A drone's battery shelf is tied to its four leaning legs, so that the legs cannot spread on landing. Design the piece that joins shelf and leg.

- The leg is a 20 mm carbon tube, leaning out 18.5° from vertical. It may not be drilled.
- Datum: a point on the leg's axis, 4 mm below the shelf's underside.
- The shelf is 1.2 mm thick and level. One M3 screw comes down through it, 26.7 mm inboard of the datum.
- A separate cap closes round the outboard half of the tube. Its two M2.5 screws come from outboard, square to the tube, 14.5 mm either side of its axis, and end 5 mm inboard of it.
- Loads: up to 72 N outward from the leg and 23 N down from the shelf.
- Outdoors; 1,200 a year.

The tube may not be drilled, so the joint has to grip it: this part is the inboard half of a ring, which the cap closes. It is milled from 6061-T6 and anodised, because it meets carbon.

The half ring is bored 20.05 mm along the leaning axis, while its top and bottom are level and 8 mm apart. The shelf therefore lies flat on the part's inboard end. The wall round the tube is 1.5 mm. Each half stops 0.5 mm short of the middle, so the screws close on the tube and the two halves never touch.

An 8 mm wide tongue reaches inboard to the shelf's screw and is tapped M3 right through. It takes the leg's 72 N along its length. The root of the tongue is rounded at 3.2 mm. The two ears are tapped M2.5, so no loose nuts are needed.

The model, in FreeCAD:

```python
"""Shelf clamp."""

import math

import FreeCAD as App
import Part
from FreeCAD import Vector

M3, M25 = 3, 2.5
HUB_TOP, WALL_H = 430, 43
TOP_T = 2
LOWER_T = 2
FLOOR_Z = HUB_TOP - TOP_T - WALL_H
BELLY_Z = FLOOR_Z - LOWER_T
COLLAR_WALL = 1.5
BORE_PLAY = 0.05
LUG_HALF = 5
LUG_EDGE = 2.9
BOX_ROUND = 3.2
STRUT_D = 20
STRUT_X = 112
LEAN = 18.5
LEG_R = STRUT_D / 2 + COLLAR_WALL
UPRIGHT_L = 107.5
SHELF_Z = BELLY_Z - UPRIGHT_L
SHELF_T = 1.2
CLAMP_H, CLAMP_SCREW_X, CLAMP_PINCH_Y, CLAMP_GAP, CLAMP_ROUND, TONGUE_W, TONGUE_L = 8, 123, 14.5, 1, 3, 8, 29
CLAMP_DOWN = (BELLY_Z - SHELF_Z + SHELF_T + CLAMP_H / 2) / math.cos(math.radians(LEAN))
CLAMP_REACH = STRUT_X + CLAMP_DOWN * math.sin(math.radians(LEAN)) - CLAMP_SCREW_X
LEVEL = App.Placement(Vector(0, 0, 0), App.Rotation(Vector(0, 1, 0), LEAN))  # the level plane, in a strut's own axes

CLAMP_PINCHES = [Vector(LUG_HALF, s * CLAMP_PINCH_Y, 0) for s in (-1, 1)]


def clamp_half():
    """Half of the ring that holds the shelf to a strut."""
    height = 2 * TONGUE_L
    base = Vector(0, 0, -TONGUE_L)
    ring = Part.makeCylinder(LEG_R, height, base)

    lug_y = CLAMP_PINCH_Y + LUG_EDGE
    lugs = Part.makeBox(2 * LUG_HALF, 2 * lug_y, height, Vector(-LUG_HALF, -lug_y, -TONGUE_L))
    lugs = lugs.makeFillet(1, [e for e in lugs.Edges if e.BoundBox.ZLength > TONGUE_L])

    end_x = -TONGUE_L + TONGUE_W / 2
    tongue = Part.makeBox(-end_x, TONGUE_W, height, Vector(end_x, -TONGUE_W / 2, -TONGUE_L))
    tongue_end = Part.makeCylinder(TONGUE_W / 2, height, Vector(end_x, 0, -TONGUE_L))

    half = ring.multiFuse([lugs, tongue, tongue_end]).removeSplitter()

    # the inner corners, where the lugs and the tongue meet the ring
    inner = [
        e for e in half.Edges
        if e.BoundBox.ZLength > TONGUE_L
        and e.CenterOfMass.x < 0
        and abs(math.hypot(e.CenterOfMass.x, e.CenterOfMass.y) - LEG_R) < 0.001
    ]
    half = half.makeFillet(BOX_ROUND, inner)

    half = half.cut(Part.makeCylinder((STRUT_D + BORE_PLAY) / 2, height, base))
    return half.cut(Part.makeBox(height, height, height, Vector(-CLAMP_GAP / 2, -TONGUE_L, -TONGUE_L)))


def clamp_slab():
    """The level slice that the clamp is cut from; its edges round the ears."""
    length = 4 * TONGUE_L
    half_y = CLAMP_PINCH_Y + LUG_EDGE
    slab = Part.makeBox(length, 2 * half_y, CLAMP_H, Vector(-length / 2, -half_y, -CLAMP_H / 2))
    slab = slab.makeFillet(CLAMP_ROUND, [e for e in slab.Edges if e.BoundBox.XLength > TONGUE_L])
    return slab.transformed(LEVEL.toMatrix())


clamp = clamp_half().common(clamp_slab())

for point in CLAMP_PINCHES:
    clamp = clamp.cut(Part.makeCylinder(M25 / 2, 3 * LUG_HALF, point, Vector(-1, 0, 0)))

screw = Part.makeCylinder(M3 / 2, 2 * CLAMP_H, Vector(-CLAMP_REACH, 0, -CLAMP_H))
clamp = clamp.cut(screw.transformed(LEVEL.toMatrix()))

result = clamp.removeSplitter()
Part.show(result)
```
